Equipment on a leg exoskeleton stands on this shelf and must drop off by hand. Datum: middle of the top face, at the supporting block's rear face; x to the wearer's left, y back.

- Block: 342 wide; M5 threads at x ±62 and ±160, 13 down; 5 mm dowels at ±48.5, 9.5 down. Below the shelf a plate, 182 wide and 6 thick, is screwed to the same face afterwards; its top edge is 19 down.
- Adapter plate 270 × 28 × 5, flush in the top, centred at y 19. Its two 9.9 mm studs at x ±35 have 2 mm tips and must find their way when 5 mm off.
- Under it a latch, 88 × 21 × 6, slides 3 forward against two springs.
- A lever, 6 thick, turns at (−10, 33) and reaches 114 to the right, flush with the rear face.
- Its safety catch, 6 thick, turns at (−123, 21) on a 7 mm post.
- A 2 mm cover closes the latch from below.

The studs pull up with 2322 N in all. Hosed down after use. 100 a year.

The studs' 2.3 kN goes into the latch, which presses up on its roof, so the middle of the shelf stays solid round the latch. I mill it from 7075 and anodise it.

The stack sets the height: 5 mm of adapter, a 5.7 mm web, the 6 mm latch with its play, and the 2 mm cover make 19. The plate below begins 19 down too, so the two touch, and any excess in either keeps the plate from going in. The shelf can't give way there, because the cover lies flush with its underside. So I ask the plate's designer to lower its top edge by 0.5 mm, to 19.5 down, which leaves a gap of 0.5 under shelf and cover. The depth is 39, for latch and lever one behind the other.

Beyond 53 mm from the middle the shelf is a shell, hollow from below and open under the adapter's ends. Most of its walls are 2 mm, but the front wall, which leads the pull to the block's screws, is 4.5, with 8 mm lugs at the screws. Holes of 9 mm in the rear wall let screws and driver through.

Funnels 16 across catch a 2 mm tip up to 7 off. The safety catch's post and its spring's lug are milled in one with the shelf. One dowel has a hole and the other a slot, which takes up an error in their spacing. An m6 dowel measures 5.004 to 5.012 and would grip in a width of 5.00, so hole and slot are drawn 5.03 wide; 5.02 to 5.04 will do, measured after anodising.

The model, in CadQuery:

```python
"""Shelf."""

import math
import cadquery as cq

CLEAR = {3: 3.4, 4: 4.5, 5: 5.5, 6: 6.6}
PITCH = {3: 0.5, 4: 0.7, 5: 0.8, 6: 1.0, 8: 1.25}
CHAMFER = 0.5
PIN_D = 4
DOWEL_D, DOWEL_L, DOWEL_SLOT = 5, 12, 6.5  # ISO 2338 m6, half in the block and half in what it locates: a hole on the left, a slot on the right
DOWEL_PLAY = 0.03  # hole and slot measure 5.02 to 5.04 after anodising, so that the dowels slip in
END_SCREW = 4
BLOCK_HALF = 171
CORE_R = 4.2
SHELF_DEPTH, SHELF_T, SHELF_WALL, SHELF_FRONT, SHELF_CORE = 39, 19, 2, 4.5, 53  # solid round the latch, beyond it a shell with a thicker front wall
SHELF_SCREWS, SHELF_SCREW_Z, SHELF_LUG, SHELF_LUG_W, SHELF_ACCESS, SHELF_DOWEL = (62, 160), -13, 8, 18, 9, (48.5, -9.5)
ADAPTER_L, ADAPTER_W, ADAPTER_T, ADAPTER_Y, ADAPTER_PLAY = 270, 28, 5, 19, 0.5
STUD_X = 35
STUD_HOLE = 10.2
STUD_FUNNEL = 16
COVER_T = 2
COVER_HALF = SHELF_CORE + 2
COVER_SCREWS = [(48.5, 14), (48.5, 26)]
COVER_THREAD = (3, 7, 9)
LATCH_W = 88
LATCH_T = 6
LATCH_PLAY = 0.15
LATCH_WALL = 3
LATCH_R = 2.2
LATCH_Z = COVER_T + LATCH_PLAY + LATCH_T - SHELF_T
RELEASE_AT = (-10, 33)
RELEASE_NOSE = (10, -0.5)
RELEASE_R = 5.5
RELEASE_L = 114
RELEASE_W = 8.5
RELEASE_TAIL = 23
RELEASE_SEAT = 3.7
SAFETY_Y = 21
SAFETY_R = 6
SAFETY_POST = 7
SAFETY_SWING = 10
SAFETY_LAP = 2
SAFETY_SPRING = 10
SAFETY_STOP = 15
SAFETY_WINDOW = 27.5
CATCH_D = 5.6
CATCH_L = 13


def paired(points):
    return [(side * x, z) for x, z in points for side in (1, -1)]


def turned(*profile):
    """A round piece from its half section (radius, z)."""
    return cq.Workplane("XZ").polyline(profile).close().revolve(360, (0, 0, 0), (0, 1, 0))


def drilled(diameter, depth, point=140):
    """The room of a blind hole that runs down from the origin and ends in the drill's point."""
    return turned((0, 0), (diameter / 2, 0), (diameter / 2, -depth), (0, -depth - diameter / 2 / math.tan(math.radians(point / 2))))


def tapped(size, thread, depth):
    return drilled(size - PITCH[size], depth).union(turned((0, 0), (size / 2, 0), (size / 2, -thread), (0, -thread)))


def reamed(diameter, depth):
    return drilled(diameter - 0.2, depth + 1).union(turned((0, 0), (diameter / 2, 0), (diameter / 2, -depth), (0, -depth)))


def room(x, y, width, depth, height, centered=False):
    """A block that stands on the underside, with its front at y and its left side or its middle at x."""
    return cq.Workplane("XY", origin=(x, y, -SHELF_T)).box(width, depth, height, centered=(centered, False, False))


LATCH_REAR = RELEASE_AT[1] + RELEASE_NOSE[1] - RELEASE_R
SAFETY_AT = (RELEASE_AT[0] - RELEASE_L + SAFETY_LAP / 2, SAFETY_Y)
SWING = math.radians(SAFETY_SWING)
SAFETY_LUG = SAFETY_Y - SAFETY_STOP * math.sin(SWING) - SAFETY_R * math.cos(SWING)  # the pressed catch meets its spring's lug
SAFETY_SPRING_AT = (SAFETY_AT[0] - SAFETY_SPRING, SAFETY_Y - SAFETY_R - CATCH_L, LATCH_Z - LATCH_T / 2)
SAFETY_POST_END = LATCH_Z - LATCH_T - LATCH_PLAY
LATCH_ROOF = LATCH_Z + LATCH_PLAY

inner, outer = SHELF_CORE, BLOCK_HALF - SHELF_WALL
shelf = (
    room(0, 0, 2 * BLOCK_HALF, SHELF_DEPTH, SHELF_T, centered=True)
    .edges("|Z and >Y").fillet(4)
    .edges("|Z and <Y").fillet(CHAMFER)
)

# hollow from below, with a lug for each screw
steps = [(inner + SHELF_LUG_W, SHELF_LUG), (inner + SHELF_LUG_W + 6, SHELF_FRONT), (outer - SHELF_LUG_W - 6, SHELF_FRONT), (outer - SHELF_LUG_W, SHELF_LUG)]
rear = [(outer, SHELF_LUG), (outer, SHELF_DEPTH - SHELF_WALL), (inner, SHELF_DEPTH - SHELF_WALL), (inner, SHELF_LUG)]
post, lug = -SAFETY_AT[0], SAFETY_STOP + 4
bridge = [(post - SAFETY_R, SHELF_FRONT), (post - SAFETY_R, SAFETY_Y + SAFETY_R), (post + SAFETY_R, SAFETY_Y + SAFETY_R), (post + SAFETY_R, SAFETY_LUG), (post + lug, SAFETY_LUG), (post + lug + 6, SHELF_LUG)]
left_wing = steps + rear
right_wing = [(-x, y) for x, y in (*steps[:2], *bridge, *rear)]  # on the right, the safety catch's bridge and lug stand in the hollow
for wing in (left_wing, right_wing):
    shelf = shelf.cut(
        cq.Workplane("XY", origin=(0, 0, -SHELF_T))
        .polyline(wing).close()
        .extrude(SHELF_T - SHELF_WALL)
        .edges("|Z").fillet(CORE_R)
    )

shelf = shelf.cut(
    cq.Workplane("XY", origin=(0, ADAPTER_Y, 0))
    .rect(ADAPTER_L + 2 * ADAPTER_PLAY, ADAPTER_W + 2 * ADAPTER_PLAY)
    .extrude(-ADAPTER_T)
    .edges("|Z").fillet(6)
)

# the cover lies flush in this step
shelf = shelf.cut(room(0, 0, 2 * COVER_HALF, SHELF_DEPTH, COVER_T, centered=True))

# rooms of the latch, of the lever's hub and nose, of its arm and tail, and of the safety catch
height = SHELF_T + LATCH_ROOF
tail = RELEASE_AT[0] + RELEASE_TAIL + 2 * LATCH_R
window = SAFETY_AT[0] - SAFETY_WINDOW
shelf = (
    shelf
    .cut(room(0, LATCH_WALL, LATCH_W + 2 * LATCH_PLAY, LATCH_REAR + 0.5 - LATCH_WALL, height, centered=True).edges("|Z").fillet(LATCH_R))
    .cut(room(RELEASE_AT[0] + RELEASE_NOSE[0] / 2, ADAPTER_Y, RELEASE_NOSE[0] + 2 * RELEASE_R + 4, SHELF_DEPTH - ADAPTER_Y, height, centered=True))
    .cut(room(window, SHELF_DEPTH - RELEASE_W, tail - window, 2 * RELEASE_W, height).edges("|Z").fillet(LATCH_R))
    .cut(room(SAFETY_AT[0] - SAFETY_R + 0.5, SHELF_FRONT, 4 * SAFETY_R, SHELF_DEPTH, height).edges("|Z").fillet(LATCH_R))
    .cut(room(SAFETY_AT[0] - SAFETY_STOP, SAFETY_LUG, SAFETY_STOP, SHELF_DEPTH, height))
)

# post of the safety catch with its screw hole, and the room of its spring
shelf = (
    shelf
    .union(cq.Workplane("XY", origin=(*SAFETY_AT, LATCH_ROOF)).circle(SAFETY_POST / 2).extrude(SAFETY_POST_END - LATCH_ROOF))
    .cut(cq.Workplane("XY", origin=(*SAFETY_AT, -SHELF_T)).circle(END_SCREW / 2).extrude(SHELF_T))
    .cut(cq.Workplane("XZ", origin=SAFETY_SPRING_AT).circle(CATCH_D / 2 + 0.2).extrude(-CATCH_L))
)

shelf = (
    shelf.copyWorkplane(cq.Workplane("XY", origin=(0, 0, -ADAPTER_T)))
    .pushPoints(paired([(STUD_X, ADAPTER_Y)]))
    .cskHole(STUD_HOLE, STUD_FUNNEL, 90)
)

shelf = shelf.cut(drilled(PIN_D, RELEASE_SEAT).rotate((0, 0, 0), (1, 0, 0), 180).translate((*RELEASE_AT, LATCH_ROOF)))
for x, y in paired(COVER_SCREWS):
    shelf = shelf.cut(tapped(*COVER_THREAD).rotate((0, 0, 0), (1, 0, 0), 180).translate((x, y, COVER_T - SHELF_T)))

screws = paired([(x, SHELF_SCREW_Z) for x in SHELF_SCREWS])
shelf = (  # screws and driver pass the rear wall
    shelf.copyWorkplane(cq.Workplane(cq.Plane(origin=(0, SHELF_DEPTH, 0), xDir=(-1, 0, 0), normal=(0, 1, 0))))
    .pushPoints(screws)
    .cboreHole(CLEAR[5], SHELF_ACCESS, 2 * SHELF_WALL)
)

hole, slot = paired([SHELF_DOWEL])
shelf = shelf.cut(
    reamed(DOWEL_D + DOWEL_PLAY, DOWEL_L / 2 + 0.5)
    .rotate((0, 0, 0), (1, 0, 0), 90)
    .translate((hole[0], 0, hole[1]))
)
shelf = shelf.cut(
    cq.Workplane("XZ")
    .pushPoints([slot])
    .slot2D(DOWEL_SLOT, DOWEL_D + DOWEL_PLAY)
    .extrude(-DOWEL_L / 2 - 0.5)
)

result = shelf
```
